Both sides of our scissor pivot need a red cover that keeps food scraps out, 600,000 covers a year in all. It is pushed on by hand and must survive washing at 65 °C. A service workshop must be able to prise it off and refit it.

Heights are from the blade's inner face, radii from the pivot axis. The cover closes a round well of 8 mm radius in the plastic handle, whose flat outer face is at 4.5; toward the blade that face begins to slope at radius 10. The well's floor is at 2.3.

Inside the well stands a metal lip of 6.8 mm radius, underside at 3.3 and top at 4.5, with a 5.9 mm radius collar under it. A screw head in the middle reaches 6.75; as the blades wear, it rises against the handle by up to 0.15 more. Nothing may stand higher than 10. The cover turns with its handle and carries no load but knocks.

Snap fingers this short need a springy plastic that washing does not soften, so the cap is moulded in red acetal.

The rim has a 10 mm radius and lies on the flat of the handle, all round the well. The ceiling is at 6.9 and the top at 8.3. A flat ceiling would clear the new screw by only 0.15 mm; wear uses up that gap, and the cap would then rub on the screw head. So the ceiling has a recess over the screw, 0.2 mm deep and 4 mm in radius. It keeps 0.2 mm free above the screw when the blades are worn, and leaves at least 1 mm of plastic above it.

Six fingers hang from the ceiling, each 0.8 mm thick and 20 degrees wide. Their barbs reach 0.4 mm under the lip. Springing that far over a length of 3.9 mm strains them by 1.5 × 0.8 × 0.4/3.9² = 3.2%, which acetal bears briefly. The roots are rounded at 0.3 mm.

The barbs have 45 degree ramps, not square ledges. Seated, they stay sprung by 0.1 mm and draw the rim down, yet they let go when the cap is prised. That gives up some holding force, so the hold at 65 °C must be tested. The fingers taper behind the barbs, to clear the well as they spring.

The part in FreeCAD (millimetres):

```python
"""Cap."""

import math

import FreeCAD as App
import Part
from FreeCAD import Vector

BLADE_T = 2.3
HANDLE_T = 9  # the handle's flat outer face lies at half of this
COLLAR_H = 1
LIP_D = 13.6
LIP_Z = BLADE_T + COLLAR_H
CAP_D, CAP_SHOULDER_R, CAP_CROWN = 20, 8, 0.6
CAP_RIM_Z, CAP_RIM_H, CAP_TOP_Z, CAP_WALL = HANDLE_T / 2, 0.8, 8.3, 1
CEILING_Z, CEILING_R = 6.9, 8.1
SCREW_RECESS_R, SCREW_RECESS_H = 4, 0.2  # in the ceiling: the screw head rises by up to 0.15 as the blades wear
FINGERS, FINGER_ANGLE, FINGER_T, FINGER_PLAY, FINGER_ROOT_R = 6, 20, 0.8, 0.05, 0.3
FINGER_TAPER = 0.25  # behind the barb, so that the tip clears the well as it springs
FINGER_BORE_R, FINGER_END = LIP_D / 2 + FINGER_PLAY, BLADE_T + 0.1
BARB, BARB_PRELOAD = 0.4, 0.1  # seated, the fingers stay sprung: their 45 degree ramps draw the rim down

rim, bore, back = CAP_D / 2, FINGER_BORE_R, FINGER_BORE_R + FINGER_T
ramp_top, crest = LIP_Z + BARB_PRELOAD + FINGER_PLAY, (LIP_D / 2 - BARB, LIP_Z + BARB_PRELOAD - BARB)
origin, axis = Vector(0, 0, 0), Vector(0, 0, 1)

# the crown is a sphere, level at the axis
crown_r = (CAP_SHOULDER_R**2 + CAP_CROWN**2) / (2 * CAP_CROWN)
half = math.asin(CAP_SHOULDER_R / crown_r) / 2
crown_top = Vector(0, 0, CAP_TOP_Z)
crown_mid = Vector(crown_r * math.sin(half), 0, CAP_TOP_Z - crown_r * (1 - math.cos(half)))

# the shoulder is an arc that leaves the crown along its tangent
shoulder = Vector(CAP_SHOULDER_R, 0, CAP_TOP_Z - CAP_CROWN)
skirt_top = Vector(rim - 0.05, 0, CAP_RIM_Z + CAP_RIM_H)
tangent = Vector(math.cos(2 * half), 0, -math.sin(2 * half))
chord = skirt_top - shoulder
along = chord * (1 / chord.Length)
shoulder_mid = shoulder + (tangent + along) * (chord.Length / (2 * (1 + tangent.dot(along))))

outline = [
    Part.Arc(crown_top, crown_mid, shoulder).toShape(),
    Part.Arc(shoulder, shoulder_mid, skirt_top).toShape(),
]
outline += Part.makePolygon([
    skirt_top,
    Vector(rim, 0, CAP_RIM_Z),
    Vector(rim - CAP_WALL, 0, CAP_RIM_Z),
    Vector(CEILING_R, 0, CEILING_Z),
    Vector(0, 0, CEILING_Z),
    crown_top,
]).Edges
cap = Part.Face(Part.Wire(outline)).revolve(origin, axis, 360)

profile = [
    (bore, CEILING_Z), (back, CEILING_Z), (back, ramp_top), (back - FINGER_TAPER, FINGER_END),
    (bore + FINGER_PLAY, FINGER_END), crest, (bore, ramp_top), (bore, CEILING_Z),
]
finger = Part.Face(Part.makePolygon([Vector(x, 0, z) for x, z in profile])).revolve(origin, axis, FINGER_ANGLE)
for k in range(FINGERS):  # each springs over the lip, and lets go when the cap is prised off
    cap = cap.fuse(finger.rotated(origin, axis, k * 360 / FINGERS))

# the arcs where the fingers meet the ceiling, inside the ceiling's own edge
roots = [
    e for e in cap.Edges
    if not e.Degenerated
    and isinstance(e.Curve, Part.Circle)
    and abs(e.Curve.Center.z - CEILING_Z) < 0.01
    and e.Curve.Radius < CEILING_R - 0.1
]
cap = cap.makeFillet(FINGER_ROOT_R, roots)

# the recess over the screw, cut last so that its edge isn't rounded with the roots
cap = cap.cut(Part.makeCylinder(SCREW_RECESS_R, SCREW_RECESS_H, Vector(0, 0, CEILING_Z)))

result = cap
Part.show(result)
```
